Design the screw of a linear actuator for a robot hand: at 970 rpm it must move its bronze nut at 13 mm/s or more, and a push of 1,790 N on the standing nut must not turn it back. Measured from the face where the push bearing bears, a 4 mm thick push bearing, a 0.7 mm space for the wall of the ball bearing's holder, a 683 ball bearing (3 x 7 x 2) and a bonded gear 3.2 mm wide follow one another to the rear on a 3 mm bore, ending 9.9 mm back; forward, an F4-9M bearing (bore 4, 4 mm thick) takes 860 N of pull against a wall at 5.5 mm, and the nut starts at 6.7 mm, travels 11 mm and runs on into a 6 mm rod that swallows the screw's end. The gear brings up to 300 N mm, grease is renewed rarely, and 3,000 are needed a year.

Speed sets the least lead: 13 × 60 / 970 = 0.8 mm. I take 0.9 mm on a 4 mm thread, which gives 14.6 mm/s. Its lead angle is 4.8°, low enough to lock in greased bronze.

The screw is turned from toughened 42CrMo4 bar. An 8 mm collar, 1.5 mm thick, separates the two thrust bearings, so push and pull each have their own face. Behind it the journal is ground to 3.005 mm for a light press in the ball bearing. A flat 1 mm from the axis keys the gear, which slides on and is bonded without pressing on the bearings.

A relief of 2.8 mm diameter gives the threading tool its run-out. It is also the weakest section under the push: 1,790 N / 6.2 mm² = 290 MPa, well inside toughened steel.

The thread ends 23.2 mm ahead of the bearing face. With the nut fully out, 5.5 mm of screw is still inside it. The surface is blackened against rust.

The model, in CadQuery:

```python
"""Lead screw. Z points forward, and the face where the push bearing bears lies at Z = 16.8."""

import cadquery as cq

SNUG = 0.005  # the journal is this much larger than the ball bearing's bore
GEAR_W = 2.8
GEAR_HUB = 0.4
SHAFT_D = 3
SHAFT_FLAT = 1
GEAR_FLOOR = 10.1
JOURNAL = SHAFT_D
RING_L = 2.7
THRUST_W = 4
THRUST_Z = GEAR_FLOOR + RING_L
SCREW_D, SCREW_END, SCREW_COLLAR_D, SCREW_COLLAR, THREAD_START, SCREW_RELIEF_D, SCREW_RELIEF = 4, 40, 8, 1.5, 23, 2.8, 1.4
COLLAR_Z = THRUST_Z + THRUST_W
PULL_Z = COLLAR_Z + SCREW_COLLAR


def spun(steps):
    """A round solid through (diameter, distance) steps along Z."""
    points = [(0, steps[0][1]), *((d / 2, s) for d, s in steps), (0, steps[-1][1])]
    return cq.Workplane("XZ").polyline(points).close().revolve(360, (0, 0), (0, 1))


GEAR_Z = GEAR_FLOOR - GEAR_HUB - GEAR_W
JOURNAL_STEPS = [(JOURNAL - 0.4, GEAR_Z), (JOURNAL + SNUG, GEAR_Z + 0.2), (JOURNAL + SNUG, COLLAR_Z), (SCREW_COLLAR_D, COLLAR_Z)]
SCREW_STEPS = [*JOURNAL_STEPS, (SCREW_COLLAR_D, PULL_Z), (SCREW_D, PULL_Z), (SCREW_D, THREAD_START - SCREW_RELIEF), (SCREW_RELIEF_D, THREAD_START - SCREW_RELIEF), (SCREW_RELIEF_D, THREAD_START),
               (SCREW_D, THREAD_START), (SCREW_D, SCREW_END - 0.6), (SCREW_D - 1.2, SCREW_END)]

flat = cq.Workplane("XY", origin=(0, SHAFT_FLAT, GEAR_Z)).box(
    2 * JOURNAL, JOURNAL - SHAFT_FLAT, GEAR_FLOOR - GEAR_Z, centered=(True, False, False)
)
screw = spun(SCREW_STEPS).cut(flat)

result = screw
```
